A strut on the left of a drum truck. It carries a front wheel's load up to the mast.

- Datum: mast axis at floor level; x rearward, y to the right, z up.
- Upper end: on the mast's flat side, y = -30, centred near x = -9, z = 664.
- Lower end: on the wheel fork's flat top, z = 228, centred near (-394, -350).
- Between them a drum of 590 mm diameter goes up and down, centred at (-346, 0). The strut must never touch it.
- Load: 1.2 kN upward at the wheel in normal use and 1.8 kN in overload, without yielding. Assume that the strut takes all of it.
- Both ends are welded. Outdoor use.
- 3,000 a year.

A straight strut between the two ends would cut nearly 70 mm into the drum. So the tube goes outwards first, to a knee near (-83, -250, 562), and then down to the fork. It clears the drum by about 11 mm.

The bend leaves the tube up to 116 mm off the line of thrust. In overload the thrust is 1.8 × 664 / 436 = 2.74 kN, which bends it by 317 N·m. Tube 25 x 3 has a modulus of 1,022 mm³, so it sees 310 MPa, plus 13 from the thrust itself, within S355's 355. A 2 mm wall would reach about 430 in all and yield.

One bend of 200 mm radius, eight diameters, keeps the tube round, and the straights on both sides give the bender's clamp a hold. The ends are then trimmed to the planes of mast and fork, so that each lies flat for its weld. Powder coat follows.

The part in OpenSCAD (millimetres):

```openscad
// Left brace.

$fn = 96;

DECK_TOP = 190;
MAST = 60;
WHEEL_X = -404;
WHEEL_Y = 350;
FORK_T = 6;
LEG_D = 32;
FORK_TOP = DECK_TOP + LEG_D + FORK_T;
BRACE_D = 25;
BRACE_WALL = 3;
BRACE_R = 200;
BRACE_TRIM = 15;
BRACE_HEAD = [-9, MAST / 2, 664];
BRACE_KNEE = [-83, 250, 562];
BRACE_FOOT = [WHEEL_X + 10, WHEEL_Y, FORK_TOP];

side = -1;
eps = 0.01;

function unit(v) = v / norm(v);
function on_side(p, side) = [p.x, side * p.y, p.z];

// The brace's centre line before its ends are trimmed.
function brace_corners(side) =
    let (
        head = on_side(BRACE_HEAD, side),
        knee = on_side(BRACE_KNEE, side),
        foot = on_side(BRACE_FOOT, side)
    )
    [head + unit(head - knee) * BRACE_TRIM, knee, foot + unit(foot - knee) * BRACE_TRIM];

module ring(d, wall) {
    difference() {
        circle(d = d);
        circle(d = d - 2 * wall);
    }
}

// A straight run along y that ends at y = 0.
module run(length, d, wall) {
    rotate([90, 0, 0])
        linear_extrude(length)
            ring(d, wall);
}

// Two straight runs joined by a tangent arc at the knee.
module bent_tube(start, knee, end, radius, d, wall) {
    u = unit(knee - start);
    v = unit(end - knee);
    bend = acos(u * v);
    setback = radius * tan(bend / 2);
    start_length = norm(knee - start) - setback;
    end_length = norm(end - knee) - setback;

    // frame at the bend's centre: x to the start of the bend, y along the first run
    centre = knee + unit(v - u) * radius / cos(bend / 2);
    e = unit(knee - u * setback - centre);
    n = cross(e, u);

    multmatrix([
        [e.x, u.x, n.x, centre.x],
        [e.y, u.y, n.y, centre.y],
        [e.z, u.z, n.z, centre.z],
        [0, 0, 0, 1]
    ]) {
        translate([radius, eps, 0])
            run(start_length + eps, d, wall);

        rotate_extrude(angle = bend, $fn = 480)
            translate([radius, 0])
                ring(d, wall, $fn = 96);

        rotate([0, 0, bend])
            translate([radius, end_length, 0])
                run(end_length + eps, d, wall);
    }
}

// the space outside the mast's face and above the fork
module room() {
    translate([-500, side * (MAST / 2 + 250) - 250, FORK_TOP])
        cube([600, 500, 600]);
}

corners = brace_corners(side);

intersection() {
    bent_tube(corners[0], corners[1], corners[2], BRACE_R, BRACE_D, BRACE_WALL);
    room();
}
```
